- Datum: the axis of a motor shaft, which lies level and parallel to a vertical wall, 240 mm from it. The wall's top edge is 370 mm above the axis.
- The part is the rim of a belt guard. It keeps hands off four V-belts running at 10 m/s from the motor's pulley into an opening in the wall.
- The pulley's rim is 137.5 mm in diameter. At the wall the belts lie between 60 mm below the axis and 195 mm above it; the lower run slopes 2 degrees.
- To tension the belts, the motor moves up to 20 mm away from the wall.
- Two flat guard sheets, 110 mm apart, close the sides and are joined to the rim's edges.
- Chips and oil mist; no load but knocks.
- 60 a year.

The guard must enclose the belts and still let the motor move. A single strip of 2 mm DC01 does this, 110 mm wide and about 910 mm long, cut by laser and rolled. It needs no tool of its own, and its long edges lie against the side sheets for stitch welding.

Round the pulley the inside radius is 98 mm. That leaves 98 - 68.75 = 29 mm to the rim, and still 9 mm when the motor stands 20 mm further out.

The lower run leaves the arc at the belts' own slope of 2 degrees, so the gap stays at about 29 mm as far as the wall. The upper run rises at 45 degrees and ends in the plane of the wall, just above its top edge, with a slot of about 6 mm between them. This end is cut square to the sheet, which avoids a sharp 45 degree edge.

The part in CadQuery (millimetres):

```python
"""Belt guard band."""

from math import cos, radians, sin, tan
import cadquery as cq

SHEET = 2
BED_REAR = 500
MOTOR_X = 880
MOTOR_Y = 740
MOTOR_Z = 320
GUARD_X = (750, 860)

# The origin lies on the motor shaft's axis, at the shaft's shoulder. The rim spans x = -130 to -20; y points away from the wall, z up.
RADIUS = 100
UPPER, LOWER = 45, -92


def polar(r, angle):
    return r * cos(radians(angle)), r * sin(radians(angle))


def wall_end(r, angle):
    """Where the straight run tangent to the pulley arc meets the bed's wall, in y and z."""
    y, z = polar(r, angle)
    rear = BED_REAR - MOTOR_Y
    return rear, z + (y - rear) / tan(radians(angle))


inner = RADIUS - SHEET
end = wall_end(inner, UPPER)
dy, dz = polar(SHEET, UPPER)

# The upper end is cut square to the sheet, the lower end flush with the bed's wall.
result = (
    cq.Workplane("YZ", origin=(GUARD_X[0] - MOTOR_X, 0, 0))
    .moveTo(end[0] + dy, end[1] + dz)
    .lineTo(*polar(RADIUS, UPPER))
    .threePointArc((RADIUS, 0), polar(RADIUS, LOWER))
    .lineTo(*wall_end(RADIUS, LOWER))
    .lineTo(*wall_end(inner, LOWER))
    .lineTo(*polar(inner, LOWER))
    .threePointArc((inner, 0), polar(inner, UPPER))
    .lineTo(*end)
    .close()
    .extrude(GUARD_X[1] - GUARD_X[0])
)
```
